A motor shaft drives its encoder through a floating plastic slider, with one hub on each side; both are this part. That makes 40,000 a year.

The hub sits on a stub 5.95 mm in diameter and 5 mm long, with a flat 2.475 mm from the axis, and is bonded there. The slider's face is 0.4 mm beyond the end of the stub. The slider is 16 mm across with an 8.5 mm bore, and has a slot 3.96 mm wide and 3 mm deep right across its face. The slot must run square to the stub's flat. On the encoder side the hub turns in a 19 mm bore.

Torque is tiny, about 0.02 N m in the hardest acceleration, at up to 3,000 rpm. Backlash is what matters: the encoder resolves 131,072 counts a turn. Parts must go together blind.

Backlash decides the shape: 0.01 mm of play at 6 mm radius is already 35 counts. The hub therefore has two lugs 4 mm wide, 0.04 wider than the slot, and their flanks are milled to within 0.01 mm. Two lugs set far out give the best lever, so they stand either side of an 8 mm gap and end at the 16 mm rim.

They are 3 mm high. With the face 0.4 mm from the slider, 2.6 mm enters the slot and 0.4 stays free at its floor. A 0.5 mm chamfer on each lug leads it in when nobody can see it.

Pressed and sintered steel suits the volume, since disc, lugs and the D-shaped bore all form along the axis. The 6 mm bore has its flat at 2.5 mm: the flat drives, and bonding fills the 0.025 mm round the stub. Strength is no issue at under 2 N a lug.

The model, in FreeCAD:

```python
"""Coupling hub."""

import FreeCAD as App
import Part
from FreeCAD import Vector

LEAD_IN = 0.5
STUB_D = 6
STUB_FLAT = 2.5
HUB_D, HUB_T, LUG_W, LUG_H = 16, 5, 4, 3


def hub_bore():
    bore = Part.makeCylinder(STUB_D / 2, HUB_T)
    flat = Part.makeBox(STUB_D, 2 * STUB_D, HUB_T, Vector(STUB_FLAT, -STUB_D, 0))
    return bore.cut(flat)


def sintered_hub(lug):
    hub = Part.makeCylinder(HUB_D / 2, HUB_T + LUG_H)
    for side in (-1, 1):
        y = side * (lug + HUB_D) / 2
        hub = hub.cut(Part.makeBox(HUB_D, HUB_D, LUG_H, Vector(-HUB_D / 2, y - HUB_D / 2, HUB_T)))
    hub = hub.cut(hub_bore())
    # the two lugs stand clear of the bore
    gap = STUB_D + 2
    hub = hub.cut(Part.makeBox(gap, 2 * HUB_D, LUG_H, Vector(-gap / 2, -HUB_D, HUB_T)))
    return hub.removeSplitter()


hub = sintered_hub(LUG_W)

# lead-ins
for side in (-1, 1):
    y, z = side * LUG_W / 2, HUB_T + LUG_H
    profile = Part.makePolygon([
        Vector(-HUB_D, y + LEAD_IN, z),
        Vector(-HUB_D, y, z + LEAD_IN),
        Vector(-HUB_D, y - LEAD_IN, z),
        Vector(-HUB_D, y, z - LEAD_IN),
        Vector(-HUB_D, y + LEAD_IN, z),
    ])
    hub = hub.cut(Part.Face(profile).extrude(Vector(2 * HUB_D, 0, 0)))

result = hub.removeSplitter()
Part.show(result)
```
